The back half of a robot waiter's chest, shoulders and upper arms. It bonds to a front half along an upright seam and carries the staff's controls.

From the seam plane and the waist edge, in mm:
- Waist: 220 wide, 78 deep behind the seam. Neck, 344 up: round, radius 53.
- Upper arms: 82 across, centred 187 out, ending level with the waist. Widest point 229 out.
- Touch screen centred 178 up: body 175 × 105, 24 deep; bezel 188 × 130; M4 screws on 150 × 120.
- Three 22 mm buttons 86 up, 55 apart; the stop button's head stands out 39.
- Steel frame inside reaches 19 behind the seam.

People brush past and lean on the back. Buttons take 70 N. Wiped daily. 300 a year, with no laminating.

At 300 a year this size of shell doesn't earn an injection mould, so it is formed from ABS sheet to a 3 mm wall and its openings are routed from behind. Chest and both arms come off the tool in one piece. Everything therefore drafts 2 degrees toward the seam, and the creases between chest and arms are blended with a 6 mm radius so that the sheet doesn't tear or thin there.

The controls need a flat face, and they need protection from people leaning on them. Both come from one recess, 200 × 192, with 10 degree sides and rounded lips. Its floor lies 50 mm behind the seam: 19 for the frame, 24 for the screen's body and 7 to spare. That puts the screen and the other two buttons below the surface of the back, but not the stop button's head: the recess is about 29 deep there, so at 39 the head stands about 10 proud. The recess doesn't protect it, and someone who leans on the back can press it and stop the robot. The 7 to spare wouldn't sink it, and a palm must reach it at once, so it stays proud. The window is 176 × 106, and the button holes are 22.3 mm.

CAD program (build123d, mm):

```python
"""Torso rear. z is the height above the floor and y points to the robot's rear: the seam plane is y = 42, the waist edge z = 950."""

import functools
import math
from bisect import bisect
from itertools import accumulate
from build123d import *

FRONT, REAR = -1, 1
UP = (Align.CENTER, Align.CENTER, Align.MIN)
CLEAR = {3: 3.4, 4: 4.5, 5: 5.5, 6: 6.6, 8: 9}  # clearance holes, ISO 273 medium
WALL = 3
SEAM = 42  # front and rear halves meet in this upright plane
DRAFT = 2
BUTT = 0.18
WAIST = 950
CHIN = 1294
CHEST = [(920, 110, -59, 120, 2.5, 2.4), (960, 110, -59, 120, 2.5, 2.4), (1010, 133, -80, 122, 2.8, 2.5), (1060, 152, -107, 126, 2.9, 2.7),
         (1105, 160, -117, 129, 2.8, 2.8), (1150, 162, -99, 130, 2.6, 2.8), (1192, 163, -63, 126, 2.4, 2.7), (1223, 161, -33, 115, 2.2, 2.4),
         (1238, 138, -22, 106, 2.1, 2.2), (1250, 92, -16, 101, 2, 2), (1261, 60, -14, 98, 2, 2), (1278, 53, -11, 95, 2, 2), (1325, 53, -11, 95, 2, 2)]
UPPER_ARM = [(925, 146, 228, 1, 83, 2.2), (1010, 146, 228, -4, 85, 2.2), (1100, 137, 229, -14, 93, 2.2), (1165, 124, 228, -19, 96, 2.2),
             (1200, 114, 218, -14, 92, 2.2), (1219, 108, 198, -1, 81, 2.1), (1229, 104, 162, 19, 63, 2), (1231, 104, 136, 30, 54, 2)]
ARMPIT_R = {0: 6, WALL: 8.9}  # the blend between chest and arm, outside and inside
POCKET_LIP = 9
ROOT = 5
POCKET_DRAFT = 10
POCKET_R = 14
LINER = 10  # ABS plate that is bonded in behind the seams
CONSOLE_Y, CONSOLE_Z, CONSOLE = 92, 1104, (200, 192)
SCREEN_Z = 1128
SCREEN_WINDOW = (176, 106)
SCREEN_HOLES = (150, 120)
BUTTON_X, BUTTON_Z, BUTTON_HOLE = 55, 1036, 22.3  # stop, power and brake release in a row; IEC 60947-5-1 mounting hole


def back_plane(y, z, lean=0, x=0):
    """A seat in the back; its second axis points up."""
    return Plane((x, y, z), x_dir=(-1, 0, 0), z_dir=(0, math.cos(math.radians(lean)), math.sin(math.radians(lean))))


CONSOLE_PLANE = back_plane(CONSOLE_Y, CONSOLE_Z)
SCREEN_PLANE = back_plane(CONSOLE_Y, SCREEN_Z)


def even(rows, count):
    """Rows at even steps, on curves that pass through the given ones and never overshoot them."""
    steps = [max(math.dist(a[:2], b[:2]), math.dist(a[2:4], b[2:4]), abs(a[4] - b[4])) for a, b in zip(rows, rows[1:])]
    rates = [[(v - u) / h for u, v in zip(a, b)] for a, b, h in zip(rows, rows[1:], steps)]
    slopes = [rates[0], *([2 * p * q / (p + q) if p * q > 0 else 0 for p, q in zip(a, b)] for a, b in zip(rates, rates[1:])), rates[-1]]
    out = []
    for i in range(count):
        s, k = i * sum(steps) / (count - 1), 0
        while k < len(steps) - 1 and s > steps[k]:
            s, k = s - steps[k], k + 1
        t, h = s / steps[k], steps[k]
        out.append([(1 + 2 * t) * (1 - t) ** 2 * a + t * (1 - t) ** 2 * h * p + t * t * (3 - 2 * t) * b + t * t * (t - 1) * h * q
                    for a, b, p, q in zip(rows[k], rows[k + 1], slopes[k], slopes[k + 1])])
    return out


def arch(row, side, spans):
    """Points on half a superellipse that stands on two feet just past the seam, with draft."""
    x0, z0, x1, z1, deep, n = row
    a, b, pull = Vector(x0, -1.5 * side, z0), Vector(x1, -1.5 * side, z1), Vector(0, side, 0)
    half, across, fine = (b - a).length / 2, (b - a).normalized(), []
    for k in range(121):
        t = k * math.pi / 120
        rise = (deep + 1.5) * abs(math.sin(t)) ** (2 / n) if k < 120 else 0
        out = (half - rise * math.tan(math.radians(DRAFT))) * math.copysign(abs(math.cos(t)) ** (2 / n), math.cos(t))
        fine.append((a + b) / 2 + across * out + pull * rise)
    run = [0, *accumulate((q - p).length for p, q in zip(fine, fine[1:]))]
    spots = [(bisect(run, s := run[-1] * k / spans) - 1, s) for k in range(1, spans)]
    return [fine[0], *(fine[i] + (fine[i + 1] - fine[i]) * ((s - run[i]) / (run[i + 1] - run[i])) for i, s in spots), fine[-1]]


def half_body(rows, side, inset, count, spans, at):
    """A smooth solid on one side of a seam; with an inset, the room inside it, which reaches further past the seam."""
    grid, wires = [arch(row, side, spans) for row in even(rows, count)], []
    for i, line in enumerate(grid):
        below, above = grid[max(i - 1, 0)], grid[min(i + 1, count - 1)]
        points = [p - (line[min(j + 1, spans)] - line[max(j - 1, 0)]).cross(above[j] - below[j]).normalized() * side * inset for j, p in enumerate(line)]
        if i in (0, count - 1):
            square = (line[0] - line[-1]).cross(Vector(0, 1, 0)).normalized()
            points = [p - square * (p - points[spans // 2]).dot(square) for p in points]
        past, spread = Vector(0, -side * (2 + 2 * inset), 0), (line[0] - line[-1]).normalized() * 0.1 * inset
        foot = [points[-1], points[-1] + past - spread, points[0] + past + spread, points[0]] if inset else [points[-1], points[0]]
        wires.append(at * Wire([Edge.make_spline(points, parameters=list(range(spans + 1))), *map(Edge.make_line, foot, foot[1:])]))
    return Solid.make_loft(wires)


def upright(rows, side):
    return [(-half, z, half, z, SEAM - front if side == FRONT else rear - SEAM, n[side == REAR]) for z, half, front, rear, *n in rows]


@functools.cache
def chest_body(side, inset=0):
    return half_body(upright(CHEST, side), side, inset, 40, 16, Pos(0, SEAM, 0))


@functools.cache
def arm_body(side, inset=0):
    rows = [(x0, z, x1, z, SEAM - front if side == FRONT else rear - SEAM, n) for z, x0, x1, front, rear, n in UPPER_ARM]
    return half_body(rows, side, inset, 26, 10, Pos(0, SEAM, 0))


def pocket(plane, size, inset):
    """A drafted recess with a flat floor on the plane."""
    grow = inset * math.tan(math.radians(45 - POCKET_DRAFT / 2))
    with BuildPart() as cut:
        with BuildSketch(plane.offset(-inset)):
            RectangleRounded(size[0] + 2 * grow, size[1] + 2 * grow, POCKET_R + grow)
        extrude(amount=70, taper=-POCKET_DRAFT)
        fillet(cut.faces().sort_by(Axis(plane.origin, plane.z_dir))[0].edges(), ROOT + inset)
    return cut.part


def sunk(body, cutter, lip, inset):
    """The body less a recess, with a rounded lip."""
    cut, skin = body - cutter, body.faces().sort_by(SortBy.AREA)[-1]
    return cut.fillet(lip - inset, [e for e in new_edges(body, cutter, combined=cut) if skin.distance_to(e @ 0.5) < 0.01])


@functools.cache
def torso_bodies(side, inset):
    """Chest and upper arms, blended along their creases; they end just past the seam."""
    chest = chest_body(side, inset) if side == FRONT else sunk(chest_body(side, inset), pocket(CONSOLE_PLANE, CONSOLE, inset), POCKET_LIP, inset)
    near = Pos(0, SEAM + side * 199, WAIST) * Box(700, 400, 900)
    chest, arm = chest & near, arm_body(side, inset) & near
    arms = [arm, arm.mirror(Plane.YZ)]
    bust = (chest + arms).solid()
    return [bust.fillet(ARMPIT_R[inset], [e for e in new_edges(chest, *arms, combined=bust) if side * (e.center().Y - SEAM) > LINER])]


def half_shell(bodies, side, bottom, top, gap=BUTT):
    """One wall's thickness of the bodies, on one side of the seam and between two heights, with a gap to the shells beside and above it."""
    outers, rooms = bodies(side, 0), bodies(side, WALL)
    with BuildPart() as trim:
        with Locations((0, SEAM + side * (200 + gap - BUTT), bottom + BUTT / 2)):
            Box(700, 400 - BUTT, top - bottom - gap, align=UP)
    halves = [outer & trim.part for outer in outers]
    with BuildPart() as shell:
        for half in halves:
            add(half)
        for room in rooms:
            add(room, mode=Mode.SUBTRACT)
    return shell.part


shell = half_shell(torso_bodies, REAR, WAIST, CHIN)
with BuildPart() as torso:
    add(shell)
    with BuildSketch(SCREEN_PLANE):
        RectangleRounded(*SCREEN_WINDOW, 5)
        with GridLocations(*SCREEN_HOLES, 2, 2):
            Circle(CLEAR[4] / 2)
        with Locations((0, BUTTON_Z - SCREEN_Z)), GridLocations(BUTTON_X, 0, 3, 1):
            Circle(BUTTON_HOLE / 2)
    extrude(amount=2 * WALL, both=True, mode=Mode.SUBTRACT)

result = torso.part
```
